- Hangs an air cylinder under the base plate of a load port's stage; 400 a year.
- Datum: the cylinder's axis and the shoulder at the root of its threaded nose.
- Nose: M22 x 1.5, 20 mm long. The shoulder is 27 mm across. The nut is 8 mm thick and 27 mm across flats, and all its thread should engage.
- The base plate's underside lies 19 mm above the axis. M5 screws come down through it 15 mm either side, 5 mm from the shoulder toward the nose's tip.
- The cylinder pushes a slide with 157 N and pulls it back with 132 N; this block takes the reaction.
- A sheet floor lies 37 mm below the axis.
- Small errors of alignment are taken up at the rod's other end.

The nose decides the thickness. Its 20 mm must pass the block and fill an 8 mm nut, so 12 mm is the most; I take 10. The bore is plain, 22.2 mm, because the nut clamps the shoulder against the block and the rod's far end takes up errors.

The reaction bends the block where it meets the base plate: 157 N x 19 mm = 3 N m. Across 40 x 10 mm that stays under 5 MPa. The two M5 screws sit 5 mm from the edge and share 3 N m / 5 mm = 600 N. Their threads are 12 mm deep and run down on either side of the bore.

The block is 38 mm high with the bore in its middle, so the nut, 31 mm over its corners, bears on metal all round.

It is milled from 6061 bar and anodised.

CAD program (CadQuery, mm):

```python
"""Dock cylinder block."""

import cadquery as cq


def pair(half, middle=0):
    return (middle - half, middle + half)


PITCH = {2: 0.4, 3: 0.5, 4: 0.7, 5: 0.8, 6: 1, 8: 1.25, 10: 1.5}
G18 = 9.73
SHEET = 1.2  # covers
DECK_Z = SHEET - 21
HOOD_PILLAR = 65
BASE_Z = DECK_Z - SHEET - HOOD_PILLAR
BASE_T = 15
BASE_UNDER = BASE_Z - BASE_T
ROUND_20 = dict(bore=20, stroke=80, d=27, cap=16, dead=60, nose=22, nose_l=20, rod=8, neck=24, thread=20, port=G18)
DOCK_AXIS_Z = -120
DOCK_BLOCK_T = 10
DOCK_BLOCK_HOLES = pair(15)


def tap(body, plane, points, m, depth):
    """Blind tapped holes; the core hole runs three pitches deeper."""
    return (
        body.copyWorkplane(cq.Workplane(plane))
        .pushPoints(points)
        .hole(m, depth)
        .copyWorkplane(cq.Workplane(plane))
        .pushPoints(points)
        .hole(m - PITCH[m], depth + 3 * PITCH[m])
    )


top = BASE_UNDER - DOCK_AXIS_Z
holder = (
    cq.Workplane("XY")
    .box(40, DOCK_BLOCK_T, 2 * top, centered=(True, False, True))
    .copyWorkplane(cq.Workplane("XZ"))
    .circle((ROUND_20["nose"] + 0.2) / 2)
    .cutThruAll()
)
holder = tap(
    holder,
    cq.Plane(origin=(0, 0, top), xDir=(1, 0, 0), normal=(0, 0, 1)),
    [(x, DOCK_BLOCK_T / 2) for x in DOCK_BLOCK_HOLES],
    5,
    12,
)

result = holder
```
